- Job: carry a cuff-stretching head so that it can be rolled by hand and locked.
- The head turns on a steel stub of 15.96 mm. Between the stub's shoulder and its end washer there are 49.2 mm.
- Datum: the stub's axis and the block's shoulder end.
- Two steel links, 15 mm wide and 5 mm thick, hold the block. They lie on a flat face 12.5 mm from the axis, centred 16 mm above and below it. Each has two M5 screws, 12 mm long, at 8 and 25 mm from the shoulder end.
- Lock: a ball knob on an M8 stem with a brass tip, which presses on the stub from above.
- Load: 295 N up or down, 53 mm beyond the shoulder end.
- 300 a year.

The block sits at the far end of a long arm, so weight counts: aluminium 6061-T6, sawn from 25 × 50 mm bar, milled to its depth and at both ends, and then drilled.

A length of 49 mm fills the stub but for 0.2 mm of play. The section is 25 × 46 mm. The depth of 46 mm backs both links but for 0.5 mm at their outer edges, and the 25 mm puts the bore centrally, 12.5 mm from the links' face. The 16 mm bore is reamed.

About the middle of the screws the load gives 295 N × 69.5 mm = 20.5 N m. The links are 32 mm apart, so each carries 640 N, shared by two screws. These reach 7 mm into the aluminium, 1.4 diameters, and their holes pass the bore with 5.5 mm of metal between.

The knob's M8 thread runs from the top into the bore, 10 mm from the washer end, clear of the M5 holes. It has 15 mm of thread to turn in.

CAD program (CadQuery, mm):

```python
"""Swivel block. The stub's axis is the x axis, and z points up. The shoulder end lies at x = -164 and the washer end at x = -115."""

import cadquery as cq

LINK_A = (-16, 16)
BLOCK_LINK_SCREWS = (-139, -156)
SWIVEL_U = (-164, -115)
SWIVEL_D = 16
SWIVEL_LOCK_U = -125

result = (
    cq.Workplane("XY", origin=(sum(SWIVEL_U) / 2, 0, 0))
    .box(SWIVEL_U[1] - SWIVEL_U[0], 25, 46)
    .faces(">X")
    .workplane(origin=(0, 0, 0))
    .hole(SWIVEL_D)
    .faces("<Y")
    .workplane(origin=(0, 0, 0))
    .pushPoints([(x, z) for x in BLOCK_LINK_SCREWS for z in LINK_A])
    .hole(5)
    .faces(">Z")
    .workplane(origin=(SWIVEL_LOCK_U, 0, 0))
    .hole(8, 23)
)
```
